A small steering servo needs a cover that closes its underside, backs the circuit board and clamps the lead. Heights run up from the cover's outer floor; x and y start at its middle.

The case above is 41×21 mm and meets the cover at 6 mm. A lip on it, 38.8×18.8 outside, reaches down to 5, as do its screw columns. Four screws, 1.7 mm with heads 3 mm across and 0.9 high, go in from below on 35.2×15.2 and must not stand proud.

The board, 37×17.4×0.8, has its corners cut away to a radius of 2.25 mm round the screws, and its underside at 1.9. Hold it up against two ribs at x −13.9, y ±7.3, whose 1 mm pegs come through to 1.4. At the other end it is soldered to a motor whose length varies slightly, and whose 4 mm boss reaches down to 1.5 at x 8.3.

In the −x wall sits a rubber grommet, neck 6×3, in a notch 6.05 mm wide that cuts up through the lip and the wall and ends at 8.5. Squeeze the neck to 2.5. We make 20,000 a year.

A shallow tray does it: walls and floor 1 mm thick, moulded in PBT-GF30, with every feature rising from the floor so that the mould simply opens.

The columns in the corners rise to 5 mm and meet those of the case, so the screws clamp solid plastic and not the thin walls. Their heads sit in seats 1 mm deep.

Only two seats, beside the pegs, touch the board at 1.9 and press it against the ribs. The column feet and four side ribs stop at 1.75. They back the board if it is pushed, but leave 0.15 mm for the motor's length to vary. The floor leaves 0.5 mm under the motor's boss.

A saddle in the end wall rises to the seam at 6. With the notch's top at 8.5 it leaves 2.5 mm for a 3 mm neck, which is the squeeze asked for. The lower edge is bevelled all round, 1 mm in and 2.2 mm up.

The part in FreeCAD (millimetres):

```python
"""Bottom cover."""

import math

import FreeCAD as App
import Part
from FreeCAD import Vector

LENGTH = 41
WIDTH = 21
CORNER = 1
EDGE = 0.2
DRAFT = math.tan(math.radians(0.5))
LOWER_SEAM = 6
BEVEL_IN, BEVEL_UP = 1, 2.2
MIDDLE_WALL = 1.95
COVER_WALL = 1
FLOOR = 1
DECK_UNDER = 14.7
LIP = 1
FIT = 0.05
PLAY = 0.1
RIB = 0.9
LEDGE_X, LEDGE_REACH, LEDGE_PLAY = (-8.5, 3.5), 2, 0.15  # ribs under the board
SCREW_PITCH = (35.2, 15.2)
SCREW_HEAD = (3, 0.9)
SCREW_SEAT = 1
SCREW_CLEAR = 1.9
COLUMN_R = 1.95
FOOT_R = 2.8
MOTOR_LENGTH = 12
BOARD_THICK = 0.8
BOARD_TOP = DECK_UNDER - MOTOR_LENGTH
BOARD_Z = BOARD_TOP - BOARD_THICK
PEG_X = -13.9
PEG_Y = 7.3
PEG_HOLE = 1.1
PEG_RIB = (1.4, 2.9)
GROMMET_NECK = (6, 3)
SCREWS = [(i * SCREW_PITCH[0] / 2, j * SCREW_PITCH[1] / 2) for i in (-1, 1) for j in (-1, 1)]
PEGS = [(PEG_X, j * PEG_Y) for j in (-1, 1)]
UP = Vector(0, 0, 1)


def oblong(z, length, width, corner):
    """The edges of a rounded rectangle at height z."""
    x, y = length / 2 - corner, width / 2 - corner
    arcs = [
        Part.makeCircle(corner, Vector(i * x, j * y, z), UP, start, start + 90)
        for i, j, start in ((1, 1, 0), (-1, 1, 90), (-1, -1, 180), (1, -1, 270))
    ]
    edges = []
    for arc, following in zip(arcs, arcs[1:] + arcs[:1]):
        edges += [arc, Part.makeLine(arc.Vertexes[-1].Point, following.Vertexes[0].Point)]
    return edges


def case_plan(z, end, side, corner=CORNER):
    """The case's outline at height z, set in from its ends and sides."""
    return Part.Wire(oblong(z, LENGTH - 2 * end, WIDTH - 2 * side, corner))


def drafted(radius, z0, z1, places):
    """A round boss or bore at each place, which narrows from z0 to z1."""
    high = z1 - z0
    return [Part.makeCone(radius, radius - DRAFT * high, high, Vector(x, y, z0)) for x, y in places]


def block(length, width, z0, z1, *places, corner=EDGE, inset=None):
    """A rounded block or slot at each place, which narrows from z0 to z1 by the mould's draft, or by inset a side."""
    inset = inset or DRAFT * abs(z1 - z0)
    root = oblong(z0, length, width, corner)
    tip = oblong(z1, length - 2 * inset, width - 2 * inset, corner - inset)
    faces = [Part.Face(Part.Wire(root)), Part.Face(Part.Wire(tip))]
    for first, last in zip(root, tip):
        a, b = [v.Point for v in first.Vertexes]
        c, d = [v.Point for v in last.Vertexes]
        if isinstance(first.Curve, Part.Circle):
            faces.append(Part.makeLine(a, c).revolve(first.Curve.Center, UP, 90))
        else:
            faces.append(Part.Face(Part.makePolygon([a, b, d, c, a])))
    body = Part.makeSolid(Part.makeShell(faces))
    return [body.translated(Vector(x, y, 0)) for x, y in places or [(0, 0)]]


def storey(z0, z1, set_in=0, corner=CORNER, inset=None):
    """A length of the case's outline, set in all round, that narrows from z0 to z1."""
    return block(LENGTH - 2 * set_in, WIDTH - 2 * set_in, z0, z1, corner=corner, inset=inset)[0]


def corners(radius, z0, z1):
    """Blocks that keep the four corners out of a room, each rounded about its screw."""
    places = [(x + math.copysign(radius, x), y + math.copysign(radius, y)) for x, y in SCREWS]
    return block(4 * radius, 4 * radius, z0, z1, *places, corner=radius)


lean, ledge_top = DRAFT * (LOWER_SEAM - BEVEL_UP), BOARD_Z - LEDGE_PLAY

# Screw columns; their feet and four ribs back the board, with room for the motor's length to vary
room = storey(LOWER_SEAM, BEVEL_UP, COVER_WALL, 0.7)
room = room.fuse(storey(BEVEL_UP, FLOOR, COVER_WALL + lean, 0.7 - lean, inset=0.55)).removeSplitter()
room = room.cut(corners(COLUMN_R, FLOOR, LOWER_SEAM - LIP))
room = room.cut(corners(FOOT_R, FLOOR, ledge_top))
ledges = [(x, side * (WIDTH / 2 - COVER_WALL)) for x in LEDGE_X for side in (-1, 1)]
room = room.cut(block(RIB, 2 * LEDGE_REACH, FLOOR, ledge_top, *ledges))

# Two seats hold the board against the middle case's ribs, and a saddle squeezes the grommet's whole neck
seats = [(x - PEG_RIB[0] / 2, math.copysign(WIDTH / 2 - COVER_WALL, y)) for x, y in PEGS]
seat_width = 2 * (WIDTH / 2 - COVER_WALL - PEG_Y - PEG_HOLE / 2 - PLAY)
room = room.cut(block(2 * PEG_RIB[0], seat_width, FLOOR, BOARD_Z, *seats))
room = room.cut(block(2 * (MIDDLE_WALL - EDGE), GROMMET_NECK[0] - 2 * PLAY, FLOOR, LOWER_SEAM, (-LENGTH / 2, 0)))
room = room.removeSplitter()

# Walls and bevel
bevel = Part.makeLoft(
    [case_plan(0, BEVEL_IN, BEVEL_IN, 0.4), case_plan(BEVEL_UP, lean, lean, CORNER - lean)], True, True
)
cover = storey(LOWER_SEAM, BEVEL_UP).fuse(bevel).removeSplitter()
cover = cover.cut(room)

# Sunk seats for the screw heads
cover = cover.cut(drafted(SCREW_HEAD[0] / 2 + 2 * FIT, 0, SCREW_SEAT, SCREWS))
cover = cover.cut(drafted(SCREW_CLEAR / 2 + FIT, SCREW_SEAT, LOWER_SEAM - LIP, SCREWS))

result = cover.removeSplitter()
Part.show(result)
```
